- Needed: the underside of the starboard outer wing of a survey drone, 40 a year.
- Datum: leading edge at the root, on the flat underside. Chord 330 mm at the root and 240 at 1,020 out, where the leading edge lies 150 further aft.
- Bonded to a foam core, which has open pockets up to 28 mm wide and a wider room round the servo, up to 68 mm across from 660 to 765 out, and to the upper skin at both edges.
- Aileron 460 mm long, 55 chord, centred 735 out; its hinge line is swept 3.4°.
- A servo unit, 44 × 42 mm, enters from below, centred 721 out and 223 aft and square to the hinge line. Its cover is 63 × 54 mm, with screws at 55 × 36. They bite into a frame of the same outline, 4 mm thick, which is bonded inside the skin.
- Parked in the wing's own shade: 50 °C on the surface, bonded at 20 °C, growth held back by carbon spars.

The underside is flat behind its nose curve, so it forms easily from ASA sheet over a one-sided tool. I keep it at 0.8 mm. In the shade it is strained by 30 K × 90 × 10⁻⁶ = 0.27 %, and a bare strip over a 28 mm pocket buckles at about 0.31 %. That is too close to trust without a test in the sun, and if the wing heats through in a closed van, this skin may ripple until it cools.

Beside the servo it is worse. Between the inboard end of the servo's room and the frame lies a bare patch, about 29 mm along the span and 68 across, which buckles at about 0.1 %: 0.8 mm alone ripples there even in the shade. So a piece of 1.2 mm ASA sheet, 27 mm along the span and 60 across, is bonded inside on that patch, square to the frame and 0.5 mm clear of it. At 2 mm in all, it holds to about 0.6 %.

A router trims the outline and cuts the openings. The servo's is 47 × 46 mm, which leaves 1.5 to 2 mm round the unit, and it has 3 mm holes for the cover's screws. The aileron's cut-out is 464 mm long, for 2 mm of play at each end. Inner corners have a 3.5 mm radius from the cutter.

The model, in CadQuery:

```python
"""Right lower skin."""

import math
import cadquery as cq

BOND = 0.1
ROOT_CHORD = 330
ROOT_THICK = 55
PANEL_LENGTH = 1020
TIP_CHORD = 240
TIP_THICK = 39
SWEEP = 150
SKIN, BUTT = 0.8, 0.15  # wall, and what a skin stops short of its neighbour
FLAP_CHORD = 55
HINGE_GAP = 1.8
AILERON_X = 735
AILERON_LENGTH = 460
AILERON_ROD = 85
END_GAP = 2
ROUTED = 3.5
SERVO_MID = -9
COVER_X = -19.5
BAY = (47, 46)
COVER_SCREWS = (55, 36)
BACKING, BACKING_AT = (27, 60, 1.2), (-45.5, -3.5)  # sheet on the bare skin inboard of the servo's frame, and its centre from the bay's


def cos(degrees):
    return math.cos(math.radians(degrees))


def tan(degrees):
    return math.tan(math.radians(degrees))


PANEL_SKIN_X = (BUTT, PANEL_LENGTH - BUTT)
HINGE_SWEEP = math.degrees(math.atan2(SWEEP + TIP_CHORD - ROOT_CHORD, PANEL_LENGTH))
AILERON_Y = ROOT_CHORD + AILERON_X * tan(HINGE_SWEEP) - FLAP_CHORD / cos(HINGE_SWEEP)
ON_AILERON = cq.Workplane("XY", origin=(AILERON_X, AILERON_Y, 0)).transformed(rotate=(0, 0, HINGE_SWEEP))


def lower_line(chord, thick):
    """Control points of the lower surface from the nose aft: a cubic curve, then one straight."""
    nose = 0.29 * thick
    return [cq.Vector(y, z) for y, z in [(0, nose), (0, 0.35 * nose), (0.06 * chord, 0), (0.2 * chord, 0), (chord, 0)]]


def inward(line, depth):
    """The control points moved square to the surface, toward the inside of the section."""
    normals = [cq.Vector(a.y - b.y, b.x - a.x).normalized() for a, b in zip(line, line[1:])]
    pairs = zip([normals[0], *normals], [*normals, normals[-1]])
    return [point + (p + q) * (depth / (1 + p.dot(q))) for point, (p, q) in zip(line, pairs)]


def skin_line(line):
    """A surface less the glue line at its nose."""
    points, aft = line[:4], line[4]
    nose = cq.Edge.makeBezier(points)
    t = nose.paramAt(BOND / nose.Length())
    kept = [points[-1]]
    while len(points) > 1:
        points = [a + (b - a) * t for a, b in zip(points, points[1:])]
        kept = [points[-1], *kept]
    return [(p.x, p.y) for p in [*kept, aft]]


def skin_section(x):
    """The outline of the lower skin at x along the span."""
    nose, chord, thick = panel_at(x)
    line = lower_line(chord, thick)
    outer, inner = skin_line(line), skin_line(inward(line, SKIN))
    return (
        cq.Workplane("YZ", origin=(x, nose, 0))
        .moveTo(*outer[0])
        .bezier(outer[1:4], includeCurrent=True)
        .lineTo(*outer[4])
        .lineTo(*inner[4])
        .lineTo(*inner[3])
        .bezier([inner[2], inner[1], inner[0]], includeCurrent=True)
        .close()
        .val()
    )


def panel_at(x):
    """Leading edge, chord and thickness of the outer panel."""
    f = x / PANEL_LENGTH
    return SWEEP * f, ROOT_CHORD + (TIP_CHORD - ROOT_CHORD) * f, ROOT_THICK + (TIP_THICK - ROOT_THICK) * f


def panel_skin():
    """The lower skin, cut away for the aileron."""
    half = AILERON_LENGTH / 2 + END_GAP
    skin = cq.Workplane(obj=cq.Solid.makeLoft([skin_section(x) for x in PANEL_SKIN_X], True))
    aileron = (
        ON_AILERON.center(0, FLAP_CHORD)
        .rect(2 * half, 2 * (FLAP_CHORD + HINGE_GAP))
        .extrude(5, both=True)
        .edges("|Z")
        .fillet(ROUTED)
    )
    return skin.cut(aileron)


AILERON_BAY = ON_AILERON.center(COVER_X, SERVO_MID - AILERON_ROD)


def make_left_lower_skin():
    # The opening under a servo, and the holes for its cover's screws
    opening = AILERON_BAY.rect(*BAY).extrude(5, both=True).edges("|Z").fillet(ROUTED)
    screws = AILERON_BAY.rarray(*COVER_SCREWS, 2, 2).circle(1.5).extrude(5, both=True)
    # bonded on, and drawn as one with the skin
    backing = (
        AILERON_BAY.transformed(offset=(*BACKING_AT, SKIN / 2))
        .rect(*BACKING[:2])
        .extrude(SKIN / 2 + BACKING[2])
    )
    return panel_skin().cut(opening).cut(screws).union(backing)


part = make_left_lower_skin()

result = part.mirror("YZ")
```
